This body carries a transformer's 18 kV lead through its earthed steel cover, from open air into oil. Heights are from the cover's top face.

- Cover: 3 to 5 mm thick, 71 mm hole.
- Flange seal: rubber ring, 69 mm bore, 81 mm outside, squeezed to 3 mm on the cover.
- Nut below the cover: pulls down with 1.3 kN on a right-hand thread, pitch 13, crest 55, root 44.5 mm, at full height from 14 to 27 mm below.
- Stud from below: 3/8 inch, two 4 mm keyways 15 mm across, 45 degree collar up to 20.5 mm across, pulling up with 8 kN.
- Cap: 20 mm spigot, 0.7 mm high, on a sealing washer 21.8 mm across and 3 mm thick.
- Creepage 450 mm, air distance 210 mm.
- Mass: 2.4 kg at most.
- Room: 260 mm above, 175 mm below, 115 mm across.
- 50,000 a year.

Weather, oil and 18 kV point to glazed porcelain, turned and threaded leather-hard and then fired. Firing leaves sizes up to 3 percent out, so the flange's seat, the neck and the top face are ground.

Five sheds, 101 mm across at the bottom and 87 mm at the top, give about 475 mm of creepage. Their hollow undersides stay dry. The body is 390 mm long, 235 mm of it above the cover.

An 83 mm flange presses on the seal. Below it a 70.5 mm neck centres the body in the hole, and the tail drops to 44.5 mm to save weight. The thread has a 4 mm crest radius against chipping, and runs in over 215 degrees so that the nut can find it.

A black semiconducting coat covers the outside all round, from 52 mm below the cover's top face up to the flange's seat, and is earthed through the nut. Bare porcelain would leave the thin gaps at the hole and the nut under voltage, where sparks can start. The coat is an oil-proof paint, put on after the grinding, which would strip it from the neck. At 0.05 mm thick it takes only 0.1 mm of the neck's 0.5 mm play in the hole, and the model leaves its thickness out.

The 22 mm bore passes the collar even if fired small. Its pull lands on a 45 degree cone with a 3 mm blend, because that corner is in tension. The washer sits in a 21 by 3 mm well, and the cap lands on the porcelain round it.

The model, in CadQuery:

```python
"""Insulator, upright: z = 0 is the tail's lower end, and the cover's top face lies at z = 155."""

from math import radians, tan
import cadquery as cq

HEIGHT = 390
TAIL_D = 44.5
SEAT_Z = 158
FLANGE_D, FLANGE_RIM, FLANGE_R = 83, 8.5, 3
FLANGE_CONE = 28  # degrees from the axis
SHED_Z = 208.5  # middle of the lowest rim
SHED_PITCH = 39
SHED_D = 101
SHED_STEP = 3.5  # each shed is so much smaller than the one below
SHED_SLOPE = 24
RIM_R, RIM_LAND, ROOT_R = 4, 0.5, 10
CORE_DS = [46, 41, 38.5, 36.5, 33]  # at the root of each shed
CORE_TAPER = 2  # each core narrows by so much on its way up
END_R, EDGE_R = 1.5, 0.5
BAND_Z = 103  # the black semiconducting coat, earthed through the nut, runs from here up to the flange's seat
WAIST_D = 48  # where the flange's cone ends under the lowest shed
UNDER_SLOPE, UNDER_R = 20, 3  # hollow undersides stay dry and lengthen the creepage path
TANK_HOLE_D = 71
NECK_D, NECK_LENGTH = TANK_HOLE_D - 0.5, 5.2  # ground to centre it in the cover's hole, inside which it ends
NECK_R = 2  # blend between neck and tail
BORE_D = 22  # for the draw lead and the stud's collar
SHOULDER_Z, SHOULDER_CONE = 365, 45  # a cone that leads the stud in and bears its collar
SHOULDER_R = 3  # blend between cone and bore, which the collar's pull puts in tension
STUD_HOLE_D = 11  # for a 3/8-16 UNC terminal stud
KEY_WIDTH, KEY_SPAN = 4, 15  # two keyways, cut from the top, keep the stud from turning
WELL_D, WELL_DEPTH = 21, 3  # seat of the mouth gasket; the terminal cap lands on the ground top face round it
TOP_D = CORE_DS[-1] - CORE_TAPER
WAIST_Z = SEAT_Z + FLANGE_RIM + (FLANGE_D - WAIST_D) / 2 / tan(radians(FLANGE_CONE))
NECK_Z = SEAT_Z - NECK_LENGTH
WELL_Z = HEIGHT - WELL_DEPTH
SHOULDER_RISE = (BORE_D - STUD_HOLE_D) / 2 / tan(radians(SHOULDER_CONE))
PITCH = 13
CREST_D, CREST_R, THREAD_DEPTH = 55, 4, 5.5
THREAD_Z, THREAD_ANGLE = 119, 150  # where the crest begins
RUN_IN = 215  # degrees in which it grows to full height
THREAD_SWEEP, RUN_OUT = 810, 120  # degrees in all, and in which it sinks away again below the neck


def rounded(corners):
    """A sketch from corners of u, v, fillet."""
    points = [corner[:2] for corner in corners]
    sketch = cq.Sketch().polygon(points + points[:1])
    for u, v, radius in corners:
        if radius:
            sketch.reset().vertices(cq.selectors.NearestToPointSelector((u, v, 0))).fillet(radius)
    return sketch.reset()


def shed_corners(k):
    """Shed k from the root of its underside round the rim to the root of its top: r, z, fillet."""
    rim, z = (SHED_D - k * SHED_STEP) / 2, SHED_Z + k * SHED_PITCH
    under, over = tan(radians(UNDER_SLOPE)), tan(radians(SHED_SLOPE))
    low = z - RIM_LAND / 2 - RIM_R * tan(radians(45 + UNDER_SLOPE / 2))
    high = z + RIM_LAND / 2 + RIM_R * tan(radians(45 - SHED_SLOPE / 2))
    below, above = (CORE_DS[k - 1] - CORE_TAPER if k else WAIST_D) / 2, CORE_DS[k] / 2
    return [(below, low + (rim - below) * under, UNDER_R), (rim, low, RIM_R), (rim, high, RIM_R),
            (above, high + (rim - above) * over, ROOT_R)]


def insulator_profile():
    """Half section, up the outside and down the bore: r, z, fillet."""
    shank = [(BORE_D / 2, 0, END_R), (TAIL_D / 2, 0, END_R), (TAIL_D / 2, NECK_Z, NECK_R), (NECK_D / 2, NECK_Z, EDGE_R)]
    flange = [(NECK_D / 2, SEAT_Z, END_R), (FLANGE_D / 2, SEAT_Z, EDGE_R),
              (FLANGE_D / 2, SEAT_Z + FLANGE_RIM, FLANGE_R), (WAIST_D / 2, WAIST_Z, ROOT_R)]
    sheds = [corner for k in range(len(CORE_DS)) for corner in shed_corners(k)]
    mouth = [(TOP_D / 2, HEIGHT, END_R), (WELL_D / 2, HEIGHT, EDGE_R),
             (WELL_D / 2, WELL_Z, EDGE_R), (STUD_HOLE_D / 2, WELL_Z, EDGE_R)]
    shoulder = [(STUD_HOLE_D / 2, SHOULDER_Z + SHOULDER_RISE, END_R), (BORE_D / 2, SHOULDER_Z, SHOULDER_R)]
    return rounded(shank + flange + sheds + mouth + shoulder)


def thread_section(turned):
    """The ridge's section, so many degrees from its beginning."""
    sunk = THREAD_DEPTH * max(0, 1 - turned / RUN_IN, 1 - (THREAD_SWEEP - turned) / RUN_OUT) ** 2
    share = CREST_R * 2 * THREAD_DEPTH / (THREAD_DEPTH**2 + PITCH**2 / 4)  # the crest's part of the flank
    root_r = CREST_R * (1 - share) / share  # hollow arcs that run on from the crest
    return (
        cq.Workplane("XZ", origin=(CREST_D / 2 - sunk, 0, THREAD_Z + PITCH * turned / 360))
        .moveTo(-THREAD_DEPTH, -PITCH / 2)
        .radiusArc((-THREAD_DEPTH * share, -PITCH / 2 * share), root_r)
        .radiusArc((-THREAD_DEPTH * share, PITCH / 2 * share), -CREST_R)
        .radiusArc((-THREAD_DEPTH, PITCH / 2), root_r)
        .close()
        .rotate((0, 0, 0), (0, 0, 1), THREAD_ANGLE + turned)
        .val()
    )


insulator = cq.Workplane("XZ").placeSketch(insulator_profile()).revolve(360, (0, 0, 0), (0, 1, 0))
for start in range(0, THREAD_SWEEP, 135):
    ridge = cq.Solid.makeLoft([thread_section(start + step) for step in range(0, 136, 15)])
    insulator = insulator.union(cq.Workplane(obj=ridge))
keyways = (
    cq.Workplane("XY", origin=(0, 0, SHOULDER_Z))
    .slot2D(KEY_SPAN, KEY_WIDTH)
    .extrude(HEIGHT - SHOULDER_Z)
)

result = insulator.cut(keyways)
```
